- Purpose: the scale on which a user reads the spring load of a scribing cutter, 0 to 50 N in steps of 10 N.
- Datum: the vertical spindle axis at the top face of the cutter holder. The holder is 13 mm wide (x) and 5 mm deep (y).
- The part lies on the holder, under the spring, with a 3.97 mm spindle through it. The spring is 8 mm outside, 15 mm long when free, 10 N/mm.
- On top of the spring rides a black pointer washer, 12 mm across and 0.5 mm thick. Its mid-height is the reading.
- A 3 x 1 mm magnet on the part's underside drops into a pocket in the holder at x = 4 and keeps the part from turning.
- Room: up to 19.5 mm high, 6 mm to the rear and 20 mm to the right.
- Load: 60 N from the spring. Read from the front at arm's length.
- 300 a year.

A flat foot and an upright scale make an L, so the flag is laser-cut from 1 mm sheet and bent once. 5052-H32 bends at a radius of one thickness without cracking, and it takes a yellow anodised colour against which the black washer stands out.

The foot has a 4.3 mm hole for the spindle and reaches right over the magnet pocket. The spring clamps it flat on the holder.

The scale stands behind and to the right of the spring, 8 mm wide and 18.5 mm high. Its nearest corner is 7.1 mm from the axis, so the 6 mm radius of the washer passes with 1.1 mm to spare, close enough to read across with the eye level with the washer. The washer's right-hand edge is 4.5 mm in front of the scale: seen from 30° above, it falls 4.5 × tan 30° = 2.6 mm too low on the scale and reads 26 N too much. The user must be told to read it level.

With a 1 mm foot and the spring at its free 15 mm, the washer's mid-height is 16.25 mm up. The zero line is there. Five more follow downwards, 1 mm apart, because 10 N shortens the spring by 1 mm. The first and last lines are longer, so the ends of the scale are easy to find.

The model, in build123d:

```python
"""Load flag."""

from build123d import *

TICK_W, TICK_DEEP = 0.25, 0.3
PLATE_TOP = 72.5
PLATE_T = 8
PLATE_BOTTOM = PLATE_TOP - PLATE_T
HEIGHT, PRELOAD = 0.35, 0.65  # the wheel stands 0.175 under the top of a 0.525 wafer, with 10 N in the spring
BACK_OFF = 3
NUT_T = 2
LOAD_DIAL_L = 17
POINTER_T = 0.5
SPINDLE_CLEAR = 4.3
CUTTER_L = 26
HOLDER_W = 13
FLAG_T, FLAG_BEND, FLAG_Y, FLAG_LEFT, FLAG_RIGHT, FLAG_H, FLAG_EYE = 1, 1, 4.5, 5.5, 13.5, 18.5, 3.2
FLAG_TICKS = (4.5, 3.5, 3.5, 3.5, 3.5, 4.5)  # 1 apart: 10 N a division
HOLDER_Z = HEIGHT + CUTTER_L
LOAD_DIAL_Z = PLATE_BOTTOM - NUT_T - BACK_OFF - PRELOAD - LOAD_DIAL_L
POINTER_Z = LOAD_DIAL_Z - POINTER_T
FLAG_ZERO = POINTER_Z + POINTER_T / 2 - HOLDER_Z + HEIGHT + PRELOAD  # the pointer, with the spring at its free length


def flag_foot():
    """The flat foot, with its eye round the spindle, up to where the bend starts."""
    bend = FLAG_Y - FLAG_BEND
    with BuildSketch() as foot:
        Circle(FLAG_EYE)
        Polygon((0, -FLAG_EYE), (HOLDER_W / 2, -FLAG_EYE), (FLAG_RIGHT, FLAG_EYE), (FLAG_RIGHT, bend),
                (FLAG_LEFT, bend), (FLAG_LEFT, FLAG_EYE), (0, FLAG_EYE), align=None)
        Circle(SPINDLE_CLEAR / 2, mode=Mode.SUBTRACT)
    return foot.sketch


foot, outer = flag_foot(), FLAG_BEND + FLAG_T
with BuildPart() as flag:
    extrude(foot, FLAG_T, dir=(0, 0, 1))
    with BuildSketch(Plane.YZ.offset(FLAG_LEFT)):
        with Locations((FLAG_Y - FLAG_BEND, outer)):
            Circle(outer)
            Circle(FLAG_BEND, mode=Mode.SUBTRACT)
            Rectangle(outer, outer, align=(Align.MIN, Align.MAX), mode=Mode.INTERSECT)
        with Locations((FLAG_Y, outer)):
            Rectangle(FLAG_T, FLAG_H - outer, align=Align.MIN)
    extrude(amount=FLAG_RIGHT - FLAG_LEFT)
    for mm, length in enumerate(FLAG_TICKS):
        with Locations((FLAG_LEFT + length / 2, FLAG_Y, FLAG_ZERO - mm)):
            Box(length, 2 * TICK_DEEP, TICK_W, mode=Mode.SUBTRACT)

result = flag.part
```
